Wheel body for a robot car that pupils assemble by hand; 10,000 a year. Distances are from the tread's middle plane, in mm.

- Shaft: acetal, 5.4 diameter with two flats 3.5 across over the last 8. It ends 10.8 inboard, and has a 1.75 hole in its end for a 2.2 x 6 thread-forming screw.
- The gearbox's collar ends 18.9 inboard and must not rub.
- Tyre: a rubber ring 25 wide. Its two beads, each 2.2 wide, have a bore of 50.2 and are to sit stretched. Between them it is hollow, 20.6 wide and 56.6 across. It must not creep sideways.
- Loads: 1.6 N of weight, and 0.13 N m if a pupil holds the wheel.
- It goes on by hand, is locked with a screwdriver from outside, and comes off again.

The shaft ends far inboard of the tread, so the hub is long: it starts 18.3 mm inboard, 0.6 mm clear of the collar, and runs out to the spokes.

The socket is 7.5 mm deep and 0.04 mm under the shaft's size, which makes a light press. Behind it a 1.5 mm floor takes the screw's head, and 4.5 mm of screw bites in the shaft. A 5 mm bore from outside lets the screwdriver in. Round the socket the hub's wall is only about 1.4 mm. That, and the torque on two flats, calls for 30% glass-filled nylon.

The tyre sits on a ring 51.4 mm across, which stretches its beads by 2.4%. A band 20.2 mm wide and 0.9 high lies between the beads and keeps them from wandering. The ring's wall is 1.5 mm at the spokes, and 2.3 mm with the band. Ten spokes, 2.8 mm square and set in five pairs, join it to the hub. The mould parts round the middle of the band.

The model, in build123d:

```python
"""Rim. The outer side faces +z"""

import math
from build123d import *

ON = (Align.CENTER, Align.CENTER, Align.MIN)
DRAFT = 0.6
CLEAR_D = 2.4
LEAD_IN = 0.3
GRID = 4.85  # pitch of the holes in the car's decks, which places the gearmotor
TRACK = 112
RIM_R, RIM_W, RIM_WALL = 25.7, 24, 1.5  # rim
BAND_H, BAND_W = 0.9, 20.2
SPOKES, SPOKE_W, SPOKE_T, SPOKE_Z, SPOKE_SPREAD = 5, 2.8, 2.8, 7.5, 11
HUB_D, HUB_DISC_D, HUB_FLOOR, HUB_BORE_D, SOCKET_L = 8.2, 16, 1.5, 5, 7.5
SHAFT_D = 5.4
SHAFT_FLATS = 3.5
SHAFT_L = 37
PRESS = 0.04
MOTOR_X = 5.5 * GRID


def lean(height):
    return height * math.tan(math.radians(DRAFT))


def two_flats(d, across):
    """A circle with a flat on each side of y."""
    with BuildSketch() as section:
        Circle(d / 2)
        Rectangle(d, across, mode=Mode.INTERSECT)
    return section.sketch


SHAFT_END = MOTOR_X + SHAFT_L / 2 - TRACK / 2  # in the wheel, from the middle of the tread

inside, hub_end = RIM_R - RIM_WALL, SHAFT_END - SOCKET_L
with BuildPart() as rim:
    with BuildSketch(Plane.XZ):
        half = [(RIM_R + BAND_H, 0), (RIM_R + BAND_H - lean(BAND_W / 2), BAND_W / 2), (RIM_R, BAND_W / 2), (RIM_R, RIM_W / 2)]
        Polygon(*half, (inside + lean(RIM_W / 2 - SPOKE_Z), RIM_W / 2), (inside, SPOKE_Z), (inside + lean(RIM_W / 2 + SPOKE_Z), -RIM_W / 2),
                *[(r, -z) for r, z in half[:0:-1]], align=None)
        Polygon((0, hub_end), (HUB_D / 2, hub_end), (HUB_D / 2 + lean(SPOKE_Z - hub_end), SPOKE_Z), (0, SPOKE_Z), align=None)
    revolve(axis=Axis.Z)
    with BuildSketch(Plane.XY.offset(SPOKE_Z)):
        Circle(HUB_DISC_D / 2)
        for spread in (SPOKE_SPREAD, -SPOKE_SPREAD):
            with PolarLocations(0, SPOKES, start_angle=spread):
                Rectangle(inside + RIM_WALL / 3, SPOKE_W, align=(Align.MIN, Align.CENTER))
    extrude(amount=SPOKE_T)
    with BuildSketch(Plane.XY.offset(hub_end)):
        add(two_flats(SHAFT_D - PRESS, SHAFT_FLATS - PRESS))
    extrude(amount=SOCKET_L, mode=Mode.SUBTRACT)
    with BuildSketch(Plane.XY.offset(hub_end)):
        add(two_flats(SHAFT_D + 2 * LEAD_IN, SHAFT_FLATS + 2 * LEAD_IN))
    extrude(amount=LEAD_IN + PRESS, taper=45, mode=Mode.SUBTRACT)
    Cylinder(CLEAR_D / 2, 2 * RIM_W, mode=Mode.SUBTRACT)
    with Locations((0, 0, SHAFT_END + HUB_FLOOR)):
        Cone(HUB_BORE_D / 2, HUB_BORE_D / 2 + lean(RIM_W), RIM_W, align=ON, mode=Mode.SUBTRACT)

result = rim.part
```
